- Seals the lid of a valve's terminal box against hosing, IP65.
- Datum: centre of the box; all outlines are symmetrical about both axes.
- Rim, outside: corners at (15.5, 24.5), (23.5, 15), (30.5, 15), (33, 20), (47, 20), R2.
- Rim, inside: corners at (14, 21.5), (22, 12), (32.5, 12), (34.5, 13.5), (40.5, 13.5), R3.
- The lid has the rim's outer outline. Four pads of 5.6 mm at (43.3, 16.3), with a screw in each, hold it 2 mm above the rim.
- Ribs under the lid reach out to 10.6 from the long axis.
- The lid is moulded plastic and bends if pressed hard between its screws.
- 20,000 a year.

With screws only at the corners, a solid rubber gasket would bow the plastic lid. Closed-cell foam needs little force, so a 3 mm sheet is squeezed to the 2 mm that the pads allow, one third of its thickness.

The outside follows the rim. The opening is 1 mm smaller than the box's inside, which makes the band 4 mm wide at the waist, where the rim itself has only 3. It still leaves 0.4 mm to the lid's ribs.

The four corners are cut away round the pads. The band therefore passes inside the screws, and water that creeps down a screw hole stays outside the seal. About 3 mm of foam remains there. The shape is flat, so a steel-rule die cuts it in one stroke.

The model, in build123d:

```python
"""Lid gasket."""

from build123d import *

BOX = [(15.5, 24.5), (23.5, 15), (30.5, 15), (33, 20), (47, 20)]  # a quarter of the rim's outside, waisted to clear the valve's mounting bolts
BOX_R = 2
ROOM = [(14, 21.5), (22, 12), (32.5, 12), (34.5, 13.5), (40.5, 13.5)]
ROOM_R = 3
LID_SCREW_X = 43.3
LID_SCREW_Y = 16.3
LID_PAD_D = 5.6
FOAM_T = 3


def four(x, y):
    return [(x, y), (-x, y), (-x, -y), (x, -y)]


def outline(quarter, radius, inset=0):
    """A rounded outline from its first quarter."""
    half = [(x, y) for x, y in quarter[::-1]] + [(-x, y) for x, y in quarter]
    with BuildSketch() as sketch:
        Polygon(*half, *[(-x, -y) for x, y in half], align=None)
        fillet(sketch.vertices(), radius)
        if inset:
            offset(amount=-inset)
    return sketch.sketch


notch = LID_PAD_D / 2 + 0.2
with BuildPart() as gasket:
    with BuildSketch():
        add(outline(BOX, BOX_R))
        add(outline(ROOM, ROOM_R, 1), mode=Mode.SUBTRACT)
        with Locations(*four(LID_SCREW_X + notch, LID_SCREW_Y + notch)):
            RectangleRounded(4 * notch, 4 * notch, notch, mode=Mode.SUBTRACT)
    extrude(amount=FOAM_T)

result = gasket.part
```
